- Upper front rail of a sealed electronics cabinet whose lid carries a turning instrument head.
- Fits between two 30 mm corner cubes, 390 mm apart, each with a spigot 15.9 mm square and 16 mm long.
- Below it, a 2 mm panel in a sealing lip 6 mm wide, 5 mm deep, 10 mm outward of the rail's axis.
- On top, a gasket and the lid, with M6 screws 110 mm to each side of the middle.
- On the front, at mid-height: joining plates, M4, 160 mm to each side; cable clamp, M5, at 23 and 107 mm to the right as the robot drives.
- The lid passes on 43 N m about the vertical through four screws, each 180 mm from its middle.
- Outdoors, IP54; two a year.

A closed frame profile answers most of this as bought: 30 mm square like the cubes, a 16 mm square void for their spigots, and a groove for the panel's lip. So I saw it to 390 mm and only drill and tap it.

A closed profile matters here, since an open slot on top would leak under the gasket. The two outer faces are plain. The grooves lie in the two inner faces, and the one that faces the cabinet's inside stays empty.

The void leaves outer walls of 7 mm, which is enough to tap. The lid's M6 screws get a little over one diameter of thread. The head's 43 N m puts only 43 / (4 × 0.18) = 60 N sideways on each. The M4 and M5 threads for the joining plates and the cable clamp go into the front wall in the same way.

The material is 6063-T6, anodised against the weather.

CAD program (CadQuery, mm):

```python
"""Top rail, about its middle: x points to the front, y up, z to the right as the robot drives."""

import cadquery as cq

CAB_W = 450
PROFILE = 30
VOID = 16
GROOVE = (6, 5)
GROOVE_AT = 10
CATCH_Y = 160
CLAMP_Y = 65
SCREW_DEPTH = 8  # through the wall, into the void


def both(size):
    return (-size, size)


def profile_outline():
    """A closed profile: its outer faces lie at +x and +y, and each inner face has a groove for a panel."""
    h, a, b, d = PROFILE / 2, GROOVE_AT - GROOVE[0] / 2, GROOVE_AT + GROOVE[0] / 2, GROOVE[1] - PROFILE / 2
    return [(-h, -h), (a, -h), (a, d), (b, d), (b, -h), (h, -h), (h, h - 1.5), (h - 1.5, h), (-h, h), (-h, b), (d, b), (d, a), (-h, a)]


def profile(length):
    void = cq.Workplane("XY").box(VOID, VOID, length)
    return cq.Workplane("XY").polyline(profile_outline()).close().extrude(length / 2, both=True).cut(void)


RAIL_L = CAB_W - 2 * PROFILE
TOP = cq.Workplane("ZX", origin=(0, PROFILE / 2, 0))
FRONT = cq.Workplane("YZ", origin=(PROFILE / 2, 0, 0))

CAB_LID_SCREWS = [(z, 0) for z in both(110)]
LID_CATCH_SCREWS = [(0, z) for z in both(CATCH_Y)]
CLAMP_SCREWS = [(0, CLAMP_Y + z) for z in both(42)]

rail = profile(RAIL_L)
rail = rail.copyWorkplane(TOP).pushPoints(CAB_LID_SCREWS).hole(6, SCREW_DEPTH)
rail = rail.copyWorkplane(FRONT).pushPoints(LID_CATCH_SCREWS).hole(4, SCREW_DEPTH)
rail = rail.copyWorkplane(FRONT).pushPoints(CLAMP_SCREWS).hole(5, SCREW_DEPTH)

result = rail
```
